Inside the crossbar of a folding walking frame, a spring pushes the lock button out through the tube's wall and lets a palm push it back. The tube has a 16.6 mm bore. The datum is the centre of the 8.2 mm button hole: toward the near end a plug begins 7 mm away, while the other way the bore is free for over 150 mm. The button is 8 mm across and has a 4.5 mm spigot to be staked over. It must stand out with about 10 N, travel 4.6 mm and need no more than 20 N. The spring has to keep its place in the bore unaided, in damp air. One goes into each of 50,000 frames a year.

Sideways there is only the 16.6 mm bore, but there is length to spare, so the spring is a hairpin lying along the tube. It is stamped and folded from hard stainless 301 strip, 10 × 0.8 mm, which needs no plating against the damp.

The button sits on one arm through a 4.6 mm hole; the other arm bears on the far wall. The strip's long edges rest on the round bore 6.6 mm from the axis, which sets the button's height and keeps it from rolling. The arm runs 6 mm past the button, 1 mm short of the plug.

The arms are 40 mm long and are formed 14° wider than they sit. At about 0.9 mm per newton, that 9.8 mm gives 11 N with the button out and 16 N with it in. The stress at the fold is then 16 × 45 / 1.07 = 670 MPa, moderate for hard strip. The fold's inner radius is 4.8 mm, six thicknesses. A sample should confirm the force.

CAD program (CadQuery, mm):

```python
"""Lock spring."""

from math import asin, atan, cos, degrees, hypot, radians, sin, sqrt
import cadquery as cq

WALL = 1.2                              # all aluminium tube
INNER_D = 19
SPIGOT_D = 4.5
STRIP_W, STRIP_T, STRIP_BEND, ARM, OVERHANG = 10, 0.8, 4.8, 40, 6


def strip_seat(tube_d):
    """How far from the axis a spring's edges meet the bore."""
    return sqrt((tube_d / 2 - WALL) ** 2 - (STRIP_W / 2) ** 2)


def spring_opening(tube_d):
    """The angle between a spring's arms when it sits in that tube."""
    outer = STRIP_BEND + STRIP_T
    return degrees(asin((2 * strip_seat(tube_d) - outer) / hypot(ARM, outer)) - atan(outer / ARM))


tube_d = INNER_D

outer, opening = STRIP_BEND + STRIP_T, spring_opening(tube_d)


def on_fold(radius, angle):
    """A point of the fold, at that radius and angle about the bend's centre."""
    return (-ARM + radius * cos(radians(angle)), -outer + radius * sin(radians(angle)))


fold_mid, fold_end = 180 - opening / 2, 270 - opening

hairpin = (
    cq.Workplane("YZ")
    .moveTo(OVERHANG, 0)
    .lineTo(-ARM, 0)
    .threePointArc(on_fold(outer, fold_mid), on_fold(outer, fold_end))
    .polarLine(ARM, -opening)
    .polarLine(STRIP_T, 90 - opening)
    .lineTo(*on_fold(STRIP_BEND, fold_end))
    .threePointArc(on_fold(STRIP_BEND, fold_mid), (-ARM, -STRIP_T))
    .lineTo(OVERHANG, -STRIP_T)
    .close()
    .extrude(STRIP_W / 2, both=True)
)
spigot_hole = cq.Workplane("XY").circle(SPIGOT_D / 2 + 0.05).extrude(2 * STRIP_T, both=True)

result = hairpin.cut(spigot_hole)
```
